At the end of a robot's forearm, this piece joins a tube, 78 mm outside and 72 inside, to the first wrist joint, passes four thin wires with their plugs, and bears up to 100 N·m about any axis in an emergency stop. From the joint's face, the tube starts at 13.5 mm and has 4 mm cross holes 11 mm from its end, at 0° and 180°; the joint has a 54 mm bore, 2.5 deep, two 4 × 4 × 8 mm keys to be half sunk at 8° and 188°, 29.5 to 37.5 mm out, and eight M3 hexagon screws already standing on a 65 mm circle from 67.5°, with heads 2 mm high and 5.5 across flats. They are tightened from the side with a spanner 4 mm thick, a sealing band needs a 76 mm rim, and we make 100 a year.

The tube closes the back, so no screwdriver reaches the screws. The flange therefore has keyholes: the heads pass 7 mm holes, and a 13° twist brings the shanks into 3.4 mm slots. These slots follow the 65 mm circle, on which the shanks travel. That arc bows out by 32.5 × (1 − cos 6.5°) = 0.21 mm from a straight line, and a 3 mm shank has only 0.20 mm to spare on each side, so in a straight slot it would rub halfway. Behind the 5 mm flange, a 6 mm wide groove lets in the spanner.

The shape is round throughout, so it is turned from hollow 6061-T6 bar, and keyholes and keyways are milled. The groove leaves a neck 48 mm across with a 36 mm bore for the wires. At 100 N·m it bends with 100,000 / 7,420 = 13 MPa.

A spigot 53.9 mm across and 2 high centres the piece in the joint. The keys bar the twist back; each carries 100 / (2 × 0.0335) = 1,490 N, or 93 MPa.

On the other side, a 71.6 mm spigot enters the tube by 22 mm. It leaves 0.2 mm all round for glue, and cross pins lock it.

The model, in build123d:

```python
"""Wrist end. Closes the fore tube, with a keyhole flange for the first wrist joint; z = 0 lies on that joint's side port."""

import math
from types import SimpleNamespace
from build123d import *

UPPER_TUBE_D, FORE_TUBE_D, LINK_WALL, BOND_L, BOND_PLAY = 88, 78, 3, 22, 0.4
UPPER_SPIGOT, FORE_SPIGOT = (d - 2 * LINK_WALL - BOND_PLAY for d in (UPPER_TUBE_D, FORE_TUBE_D))
LINK_PIN_D = 4
WRIST_END_L = 13.5
SPANNER_GAP, WRIST_NECK_D, WRIST_BORE = 6, 48, 36  # room over and behind a coupling's screws for an open spanner 4 thick
BOARD_T = 1.6
PILOT_PLAY = 0.1
KEY_PLAY = 0.02
LOW_POST, BOARD_POST, ENCODER_PLATE_T = 16, 12, 6
COVER_NIP = 0.1
STAR_T = 2
STAR_RISE = 5
LINING_T = 0.5
THRUST_T = 1.5
CODE_T, CODE_GAP, ROTOR_HEAD_T = 1.3, 0.6, 2.4
BRAKE_ANGLE = 100
LEAD_ANGLE = 340
COIL_LEAD = (-15, -6)
HEAD_SCREWS, HEAD_LEAD = [(-7, -6), (-7, 6)], -13  # from the read heads' inner edge
FREE = {2: 2.4, 3: 3.4, 4: 4.5, 5: 5.5, 6: 6.6, 8: 9, 10: 11}


def polar(radius, angle):
    return radius * math.cos(math.radians(angle)), radius * math.sin(math.radians(angle))


def circle_of(pcd, count, start=0):
    return [polar(pcd / 2, start + 360 * k / count) for k in range(count)]


def module(**sizes):
    """A joint module. z is its axis, with the output toward -z and the cap toward +z; the side port looks along +x at z = 0."""
    m = SimpleNamespace(**sizes)
    m.out = m.flange_t - m.front
    m.mouth = m.out + SPANNER_GAP
    m.gear_seat = m.out + m.gear_l
    m.wave_z = m.out + 1.5
    m.fixed_z = m.gear_seat - COVER_NIP
    m.fixed_top = m.fixed_z + m.bearing[2]
    m.web = m.gear_seat + m.lip + m.bearing[2]
    m.stack_z = m.web + m.winding + 1.5
    m.plate_z = m.stack_z + m.stack + m.winding + 1
    m.ledge = m.plate_z + m.lip
    m.plate_top = m.plate_z + m.plate_t
    m.star_z = m.plate_top + STAR_RISE
    m.thrust_z = m.star_z - LINING_T - THRUST_T
    m.spring_z = m.thrust_z - m.clutch[3]
    m.flats_z = m.thrust_z - 0.5
    m.clip_z = m.star_z + STAR_T + LINING_T + THRUST_T
    m.clip_groove = m.clip_z - 0.1, m.clip_z + m.clip[1]
    m.encoder_z = m.plate_top + LOW_POST
    m.code_z, m.shaft_end = m.encoder_z - ROTOR_HEAD_T - CODE_GAP - CODE_T, m.encoder_z - CODE_GAP
    m.encoder_top = m.encoder_z + ENCODER_PLATE_T
    m.board_z = m.encoder_top + BOARD_POST
    m.cap_seat = m.board_z + BOARD_T + m.post
    m.shoulder_d, m.board_hole, m.grip_bore = m.bearing[0] + 2.5, m.tube_bore + 3, m.tube_bore + 1
    m.bundle_d = 2.5 * m.wire  # the four bus wires are taped to this where they are gripped
    m.cover_screws = circle_of(m.cover_pcd, 3)
    m.coupling_start = 90 - 180 / m.couplers
    m.coupling = circle_of(m.coupling_pcd, m.couplers, m.coupling_start)
    m.gear_screws, m.output_screws = circle_of(m.gear_pcd, m.screws[0], 180 / m.screws[0]), circle_of(m.output_pcd, m.screws[1])
    m.tube_screws, m.brim_d = circle_of(m.seal[1] + 6, 3), m.seal[1] + 11
    m.seal_z = m.flange_t + 1 - m.seal[2]
    m.key_r, m.key_angles, m.keyway_depth = (m.pilot_d + m.key[0] + 1) / 2, (m.key_angle, m.key_angle + 180), m.key[0] / 2 + 0.1
    m.posts, m.plate_screws = circle_of(m.post_pcd, m.columns, 180 / m.columns), circle_of(m.plate_pcd, m.columns, 180 / m.columns - 25)
    m.head_screws = [(x - m.head_r, y) for x, y in HEAD_SCREWS]
    m.brake, m.lead, m.rise = polar(m.brake_r, BRAKE_ANGLE), polar(m.lead_r, LEAD_ANGLE), m.board_d / 2 - 2
    m.head_lead = (HEAD_LEAD - m.head_r, 0)
    # The drive board's keyed sockets, and the bus's screw terminals: middle, pitch and direction of the row of poles
    m.sockets = {"port power": (m.terminal_x[1], 0, m.terminal, 90), "port CAN": (m.rise - 9, 10, 1.25, 0),
                 "tube power": (m.terminal_x[0], 0, m.terminal, 270), "tube CAN": (-2, 13, 1.25, 0), "motor": (*m.motor_at, m.pole_pitch, 0),
                 "rotor encoder": (*m.head_lead, 1, 90), "output encoder": (-4 - m.head_r, 0, 1, 90),
                 "brake": (m.brake[0] + COIL_LEAD[0], m.brake[1] + COIL_LEAD[1], 1.25, 90), **m.fused}
    return m


SMALL = module(size="Small", d=80, port=44, front=58.5, top=59, seam=29.5, saddle_d=94, blend=2, columns=3, post_pcd=60, post=8,
               screw=3, screws=(8, 8), couplers=8, coupling_pcd=65, keyhole_d=7, twist=13, flange_t=5, pilot_d=54, pilot_h=2, key=(4, 8), key_angle=8,
               gear=14, gear_d=70, gear_l=23.5, gear_ring=15.5, gear_pcd=64, spline_d=50, output_pcd=44, cup_d=36, wave_l=10, seal=(13, 19, 3),
               lip=2, bearing=(15, 24, 5), bearing_name="6802", tail=(10, 19, 5), tail_name="6800", nose_d=14, shaft_bore=11, tube_bore=7.5,
               stator_d=60, stator_bore=34, rotor_bore=20, stack=13, winding=4, room_d=72, plate_t=7.5, plate_pcd=66,
               wave_press=0.03, cover_d=34, cover_pcd=28.5, cover_screw=2, preload=40, guide_d=12, code_bore=12.7, shunt="5mR",
               star_bore=14, flats=13, clip=(13.4, 1), clutch=(25.7, 14.3, 0.4, 2.2, 4), backing=(20, 1.5), lining=(15, 21),
               brake_r=22, lead_r=24, head_r=10, board_d=68, channel=(10, 25), rib=3, wire=1.8, loop=11.5,
               motor_at=(-4, -23.5), pole_pitch=2.5, motor_plug=12, terminal=3.5, terminal_x=(12, 20), fused={},
               grams=(260, 110, 40, 170, 55), rated=14, peak=34, speed=180, watts=100, motor_torque=0.3, amps=2, bus_amps=10)
CUT = Mode.SUBTRACT


def outline(points):
    """A closed outline through (u, v) or (u, v, size): a positive size rounds that corner, a negative one chamfers it."""
    spots, corners = [Vector(p[0], p[1]) for p in points], []
    for k, (spot, point) in enumerate(zip(spots, points)):
        size = point[2] if len(point) > 2 else 0
        back, on = (spots[k - 1] - spot).normalized(), (spots[(k + 1) % len(spots)] - spot).normalized()
        half = math.radians(back.get_angle(on)) / 2
        leg = size / math.tan(half) if size > 0 else -size
        crown = spot + (back + on).normalized() * (size / math.sin(half) - size) if size > 0 else None
        corners.append((spot + back * leg, crown, spot + on * leg))
    with BuildSketch() as sketch:
        with BuildLine():
            for (start, crown, end), (following, _, _) in zip(corners, corners[1:] + corners[:1]):
                if crown is not None:
                    ThreePointArc(start, crown, end)
                elif (end - start).length > 1e-6:
                    Line(start, end)
                if (following - end).length > 1e-6:
                    Line(end, following)
        make_face()
    return sketch.sketch


def turned(profile, plane=Plane.XY, mode=Mode.ADD):
    """A profile of (diameter, z[, corner]), revolved about the plane's normal."""
    section = plane.location * (Plane.XZ * outline([(d / 2, *rest) for d, *rest in profile]))
    revolve(section, Axis(plane.origin, plane.z_dir), mode=mode)


def rod(spots, d, low, high, plane=Plane.XY, mode=Mode.ADD):
    with BuildSketch(plane.offset(low)) as sketch:
        with Locations(*spots):
            Circle(d / 2)
    extrude(sketch.sketch, high - low, dir=plane.z_dir, mode=mode)


def slot(spots, length, w, low, high, plane=Plane.XY, mode=CUT, turn=0):
    with BuildSketch(plane.offset(low)) as sketch:
        with Locations(*spots):
            SlotOverall(length, w, rotation=turn)
    extrude(sketch.sketch, high - low, dir=plane.z_dir, mode=mode)


def holes(spots, d, low, high, plane=Plane.XY):
    rod(spots, d, low, high, plane, CUT)


END = Plane.YZ  # u = y, v = z, normal along +x


def keyways(m, plane, way):
    """Two radial slots in a coupling face, half a key deep; way is the side of the plane on which the piece lies."""
    w = m.key[0] + KEY_PLAY
    for angle in m.key_angles:
        slot([polar(m.key_r + m.key[1], angle)], 2 * m.key[1] + w, w, 0, way * m.keyway_depth, plane, turn=angle)


def keyholes(m, low, high, way):
    """The screw heads pass the wide ends; a twist brings their shanks into the narrow ones, and the keyways into line.
    The slots follow the screws' circle, for in straight ones the shanks would rub halfway."""
    r, half = m.coupling_pcd / 2, FREE[m.screw] / 2
    inner, outer = r - half, r + half
    for k in range(m.couplers):
        angle = m.coupling_start + 360 * k / m.couplers
        middle, wide = angle + way * m.twist / 2, angle + way * m.twist
        tip = Vector(polar(r, angle)) + Vector(polar(half, angle - way * 90))
        with BuildSketch(Plane.XY.offset(low)) as sketch:
            with BuildLine():
                ThreePointArc(polar(inner, angle), tip, polar(outer, angle))
                ThreePointArc(polar(outer, angle), polar(outer, middle), polar(outer, wide))
                Line(polar(outer, wide), polar(inner, wide))  # lies within the wide end
                ThreePointArc(polar(inner, wide), polar(inner, middle), polar(inner, angle))
            make_face()
        extrude(sketch.sketch, high - low, dir=Plane.XY.z_dir, mode=CUT)
    holes(circle_of(m.coupling_pcd, m.couplers, m.coupling_start + way * m.twist), m.keyhole_d, low, high)


def pin_holes(z, plane=END):
    """Through both walls of a link's tube or spigot, in the middle of the bond."""
    holes([(0, z)], LINK_PIN_D, -UPPER_TUBE_D, UPPER_TUBE_D, plane)


m, spigot, bore, neck = SMALL, FORE_SPIGOT, WRIST_BORE, WRIST_NECK_D
end, wall = WRIST_END_L + BOND_L, (m.flange_t + SPANNER_GAP, WRIST_END_L + 4)
with BuildPart() as part:
    turned([(bore, -m.pilot_h, -0.5), (m.pilot_d - PILOT_PLAY, -m.pilot_h, -0.5), (m.pilot_d - PILOT_PLAY, 0), (m.d - 4, 0, -0.3), (m.d - 4, m.flange_t), (neck, m.flange_t), (neck, wall[0]),
            (FORE_TUBE_D, wall[0]), (FORE_TUBE_D, WRIST_END_L), (spigot, WRIST_END_L), (spigot, end, -1), (64, end, -0.5), (64, wall[1]), (bore, wall[1])])
    keyholes(m, 0, m.flange_t, 1)
    keyways(m, Plane.XY, 1)
    pin_holes(end - BOND_L / 2)

result = part.part
```
